This part carries a wind sensor's head out from its foot, into clear air. Positions are horizontal, forward from the foot's middle, taken on the part's axis, which rises at 20 degrees.

- Foot and head grip it in round 12.7 mm seats. The foot's mouth is at 33 mm, the head's at 259 mm.
- Upright walls face its ends at -29.7 and 284 mm. Water inside must run out at the low end.
- In the head, a tapered peg, 4 mm across at the seat's surface and 1.5 mm high, points into its top at 271 mm.
- In the foot, an M3 screw reaches into its left side, looking forward, at -8 mm.
- A 5 mm lead runs through it.
- Wind load: 12 N sideways, 292 mm along the axis beyond the foot's mouth.
- Mass at most 45 g.
- Salt spray and sun. 3,000 a year.

The seats ask for a round 12.7 mm section and the lead for a hollow one, so stock half-inch tube does the job: sawn, drilled and deburred, with no tooling.

The wall is 1.2 mm. The moment at the foot's mouth is 12 N x 292 mm = 3.5 N m, and the section modulus is 114 mm³, so the stress is 31 MPa, low for aluminium 6063-T6. The tube weighs 39 g; in stainless steel it would weigh 115 g. Black anodising protects it from salt.

Both ends are cut upright, as two parallel mitres, and stop about 1.5 mm short of the walls they face. The low gap lets water out. Length along the axis is 330.6 mm.

A 4 mm hole in the top takes the peg, and a 3.1 mm hole in the side takes the screw. Each passes one wall only. Both lie inside the seats, away from the highest bending moment.

The model, in CadQuery:

```python
"""Arm, laid flat: x runs up along its axis, y to its left, z to its top.

The origin is on the axis at the low end, 28.15 mm behind the foot's middle.
"""

from math import radians, tan
import cadquery as cq

ARM_D, ARM_ANGLE = 12.7, 20
ARM_WALL = 1.2
ARM_GAP = 1.5  # at each end; water leaves by the low one
SLOPE = tan(radians(ARM_ANGLE))
ALONG = cq.Vector(1, 0, SLOPE).normalized()
HEAD_X = 310
PEG_D = 4
PEG_X = -39
BUSH_X = -26
FOOT_L = 66.5
END_WALL = 3
LOCK_X = -8
LOCK_HOLE = 3.1
ARM_START, ARM_END = -FOOT_L / 2 + END_WALL + 0.6 + ARM_GAP, HEAD_X + BUSH_X - ARM_GAP
ARM_L = (ARM_END - ARM_START) / ALONG.x
PEG_AT, LOCK_AT = ((x - ARM_START) / ALONG.x for x in (HEAD_X + PEG_X, LOCK_X))


def mitred(d, wall, length):
    """A tube along x whose ends stand upright once it slopes like the arm."""
    lean = d * SLOPE
    envelope = (
        cq.Workplane("XZ")
        .polyline([(-lean, -d), (length - lean, -d), (length + lean, d), (lean, d)])
        .close()
        .extrude(d, both=True)
    )
    return (
        cq.Workplane("YZ", origin=(-d, 0, 0))
        .circle(d / 2)
        .circle(d / 2 - wall)
        .extrude(length + 2 * d)
        .intersect(envelope)
    )


peg_hole = cq.Workplane("XY").center(PEG_AT, 0).circle(PEG_D / 2).extrude(ARM_D)
lock_hole = cq.Workplane("XZ").center(LOCK_AT, 0).circle(LOCK_HOLE / 2).extrude(-ARM_D)

arm = mitred(ARM_D, ARM_WALL, ARM_L).cut(peg_hole).cut(lock_hole)

result = arm
```
